A damper's aluminium tube screws into its end cap on an M52 x 1.5 thread, and the load on that joint reverses with every bump, up to about 11 kN. Design the piece that runs on the same tube thread and jams against the cap's flat end, which is 57 mm across with a 0.5 mm edge break, so that the thread has no play. At least 20 mm of tube is free beyond the cap. A mechanic reaches it from the side with a hook spanner, at whatever angle it stops. Spray and salt reach it. 400 a year.

A plain ring of 7075 aluminium, 5 mm thick, gives a little over three turns of thread, enough for a jam that only takes up play. It is 59 mm across, so it stands 1 mm proud of the cap all round and the spanner finds it.

Six notches, 8 mm wide, let the spanner take hold every 60°. They run through the whole thickness, so a saw can cut them along tube stock in an indexer before the ring is turned off it. They are 2.5 mm deep, which leaves 1 mm over the thread. That is the weak spot, and the reason not to go deeper. Black anodising keeps the salt off.

CAD program (CadQuery, mm):

```python
"""Lock ring."""

import cadquery as cq

EDGE = 0.5
BODY_D = 52
LOCK_D, LOCK_L, NOTCHES, NOTCH_W, NOTCH_DEPTH = 59, 5, 6, 8, 2.5


notches = (
    cq.Workplane("XY")
    .polarArray(LOCK_D / 2, 360 / NOTCHES / 2, 360, NOTCHES)
    .rect(2 * NOTCH_DEPTH, NOTCH_W)
    .extrude(LOCK_L)
)

lock = (
    cq.Workplane("XY")
    .circle(LOCK_D / 2)
    .extrude(LOCK_L)
    .edges("%CIRCLE")
    .chamfer(EDGE)
    .faces(">Z")
    .workplane(origin=(0, 0, LOCK_L))
    .hole(BODY_D)
    .cut(notches)
)

result = lock
```
